A glass encoder disc, 48 mm across and 1 mm thick, must run true on a stainless shaft of 8.001 to 8.007 mm that turns at 2,000 rpm and up to 100 °C. Measured from the face of a ball bearing whose inner ring is 12.5 mm across, the disc's underside lies at 3 mm, a circuit board with a 14 mm hole begins at 6 mm, and the shaft ends at 7.5 mm. The disc has a 12 mm bore with a flat 5.3 mm from the axis, which must stand exactly opposite the shaft's 2 mm key, whose top is 4.8 mm from the axis; 3,000 hubs are needed a year, and nothing may slip or work loose.

A press fit holds the hub without play. The bore is 7.98 H6, which gives 0.012 to 0.027 mm of interference. At 100 °C aluminium outgrows the stainless shaft by only about 0.004 mm, so the fit stays tight. The hoop stress can reach 0.027 / 8 × 72 GPa = 240 MPa, and more where the keyway thins the wall to about 1 mm, and in the foot to 0.75 mm, hence 7075 and not a softer alloy. But the press fit never lets go, and in damp air bar of the stronger T6 temper can crack with time under a steady pull across its grain, at less than half this stress. So the hub is turned from 7075-T73 bar, which resists such cracking and yields only at about 390 MPa.

An 11.5 mm foot, 1 mm high, rests on the bearing's inner ring alone. Above it a 20 mm collar carries the disc, which is glued on and centred by an 11.96 mm spigot. The spigot runs through the board's hole with 1 mm to spare all round, and gives the press fit the shaft's full 7.5 mm.

Bore, spigot and seat are turned in one chucking, so the disc runs true. A milled flat matches the disc's, and the keyway is broached opposite it.

The part in build123d (millimetres):

```python
"""Disc hub, of aluminium 7075-T73. The bearing's face, on which its foot rests, lies at z = 24.5; z points to the shaft's end."""

from build123d import *

SMALL_WAVE = (21.6, 17.8, 0.3, 1.2)
SMALL_BEARING, SMALL_BEARING_AT = (8, 22, 7), 9.3  # 608
SPACER_AT, SPACER_T = SMALL_BEARING_AT + SMALL_BEARING[2], SMALL_WAVE[3]
DISC_HUB_AT = SPACER_AT + SPACER_T + SMALL_BEARING[2]
DISC_BORE = 12
DISC_AT = DISC_HUB_AT + 3
DISC_HUB_D = 20
ABUTMENT_D = 11.5
DISC_FLAT = 5.3
HUB_KEY_W = 2
HUB_KEY_L = 6
HUB_KEYWAY_TO = 5
ENCODER_SHAFT_END = DISC_HUB_AT + HUB_KEY_L + 1.5


def profile(*corners):
    """Half a section, through corners (r, z) or (r, z, fillet)."""
    with BuildSketch(Plane.XZ) as half:
        Polygon(*[c[:2] for c in corners], align=None)
        for r, z, radius in (c for c in corners if len(c) == 3):
            fillet(half.vertices().sort_by_distance((r, z, 0))[0], radius)
    return half.sketch


DISC_HUB_BORE = SMALL_BEARING[0] - 0.02
DISC_HUB = [(DISC_BORE / 2 - 0.32, ENCODER_SHAFT_END), (DISC_BORE / 2 - 0.02, ENCODER_SHAFT_END - 0.3), (DISC_BORE / 2 - 0.02, DISC_AT), (DISC_HUB_D / 2, DISC_AT),
            (DISC_HUB_D / 2, DISC_HUB_AT + 1), (ABUTMENT_D / 2, DISC_HUB_AT + 1), (ABUTMENT_D / 2, DISC_HUB_AT)]

with BuildPart() as hub:
    revolve(profile(*DISC_HUB, (DISC_HUB_BORE / 2 + 0.3, DISC_HUB_AT), (DISC_HUB_BORE / 2, DISC_HUB_AT + 0.3), (DISC_HUB_BORE / 2, ENCODER_SHAFT_END)), Axis.Z)
    with BuildSketch(Plane.XY.offset(DISC_HUB_AT)):
        Rectangle(HUB_KEYWAY_TO, HUB_KEY_W, align=(Align.MIN, Align.CENTER))
    extrude(amount=ENCODER_SHAFT_END - DISC_HUB_AT, mode=Mode.SUBTRACT)
    with Locations((0.02 - DISC_FLAT, 0, DISC_AT)):
        Box(DISC_BORE, DISC_BORE, HUB_KEY_L, align=(Align.MAX, Align.CENTER, Align.MIN), mode=Mode.SUBTRACT)

result = hub.part
```
